Under the nose of a caulking gun a wire for piercing cartridge seals folds out sideways, and this piece is its hinge. The wire is 2 mm thick, and its eye is 4.4 mm inside and 8.4 mm outside. A wave washer for M4, 4.3 mm in the bore and 1 to 2 mm high when free, lies between the eye and the gun. It must stay squeezed, so that friction alone holds the wire folded. The gun's wall here is two curved sheets, 1.2 mm outside and 0.6 mm inside, with a 3.3 mm hole through both. Inside, a 49 mm cartridge lies in a 51.5 mm bore and must still fit. A finger swings the wire; no other load matters. Volume is 200,000 a year, set from below.

The washer must be squeezed on every gun without adjusting, so a shoulder sets the washer's gap, not the riveting force. The 4 mm shank is 2.65 mm long: 2 mm for the wire and 0.65 mm for the washer. Even a washer only 1 mm high is squeezed, by 0.35 mm. One 2 mm high is squeezed by 1.35 mm, so friction still varies with the washer.

The shoulder rests on the outer sheet around the 3.3 mm hole, on a ledge of 0.35 mm. That is narrow, but only a finger loads it. The head is 8.5 mm across and covers the whole eye.

A 3 mm tail passes through both sheets. Its end is hollow, so it rolls over to a 5 mm rim with little force and doesn't dent the thin inner sheet. The rim stands about 0.9 mm into the bore, within the cartridge's 2.5 mm of play. The rivet is cold headed from C10C steel and zinc plated.

CAD program (CadQuery, mm):

```python
"""Piercer rivet, as set, with its tail rolled over.

Drawn upside down: the head meets the shank at z = 0, and +z points down in the gun.
"""

import cadquery as cq

CRADLE_T = 0.6
CAP_T = 1.2
BORE = 51.5
CRADLE_R = BORE / 2 + CRADLE_T
CAP_R = CRADLE_R + CAP_T
PIERCER_RIVET = (4, 3, 8.5, 1.2, 5)
RIVET_WALL, RIVET_HOLLOW, RIVET_ROLL = 0.5, 0.3, 0.8  # wall round the hollow, its depth past the rim before the cone, height of the rim
PIERCER_D = 2
WASHER_GAP = 0.65
WASHER_Z = -CAP_R - WASHER_GAP
PIERCER_STEM = [(PIERCER_RIVET[0] / 2, z) for z in (0, -PIERCER_D - WASHER_GAP)]
PIERCER_GRIP = PIERCER_D - WASHER_Z - (BORE**2 - PIERCER_RIVET[-1] ** 2) ** 0.5 / 2
sizes = PIERCER_RIVET
stem = PIERCER_STEM
grip = PIERCER_GRIP

_, tail, head, head_h, rim = sizes
hollow, end = tail / 2 - RIVET_WALL, -grip - RIVET_ROLL
pin = (
    cq.Workplane("XZ")
    .polyline([
        (0, head_h), (head / 2, head_h), (head / 2, 0), *stem, (tail / 2, stem[-1][1]),
        (tail / 2, -grip), (rim / 2, -grip), (rim / 2, end), (hollow, end),
        (hollow, RIVET_HOLLOW - grip), (0, RIVET_HOLLOW - grip + hollow / 2),
    ])
    .close()
    .revolve(360, (0, 0, 0), (0, 1, 0))
)
pin = pin.faces("<Z").edges(cq.selectors.RadiusNthSelector(0)).fillet(0.8 * RIVET_ROLL)
pin = pin.faces("<Z").edges(cq.selectors.RadiusNthSelector(-1)).fillet(RIVET_ROLL / 2)
pin = pin.faces(">Z").edges().fillet(0.7 * head_h)

result = pin
```
